Three flat metal brackets carry the control surface of each drone wing, and each needs an anchor inside the wing, 720 a year in all. The bracket's tang is 4 mm high and 1.5 mm thick; it comes forward through a 2 mm plywood spar and reaches 9 to 12.6 mm beyond the spar's front face, depending on the hinge. The same anchor should serve all three places. At the outermost one the skins are only 8 mm apart; ahead and to the sides lies foam that can be cut away. The hinge pin, up to 10 mm behind the spar's centre, loads the bracket with as much as 20 N up or down, in frost and summer heat.

The bracket pulls its anchor round with about 20 × 10 = 200 N mm. Foam alone would crush under the edge of a 1.5 mm tang, so the tang is bonded in a solid block, and the block to the spar.

Sintered PA12 suits several hundred small blocks a year: they fill gaps in the printer between larger parts and need no tool.

The block is 7 mm high, which fits between skins 8 mm apart at the tightest hinge, so one size serves all. It is 14 mm wide for a broad glue face on the spar, and 12 mm long. The shortest tang still has 9 mm in the glue, or about 100 mm² round its four sides. The slot is 1.8 × 4.2 mm and runs right through, so that glue and air can escape ahead of the tang.

The model, in CadQuery:

```python
"""Hinge block. Bonded ahead of the rear spar; the tang of a hinge bracket is bonded in it."""

import cadquery as cq

SEAM = 0.1
BRACKET_T = 1.5
HINGE_BLOCK = (14, 7, 12)
BRACKET_W = 4

width, height, length = HINGE_BLOCK

result = (
    cq.Workplane("XY")
    .box(width, height, length, centered=(True, True, False))
    .edges("|Z")
    .fillet(0.8)
    .cut(
        cq.Workplane("XY").box(
            BRACKET_T + 2 * 0.15, BRACKET_W + 2 * SEAM, length, centered=(True, True, False)
        )
    )
)
```
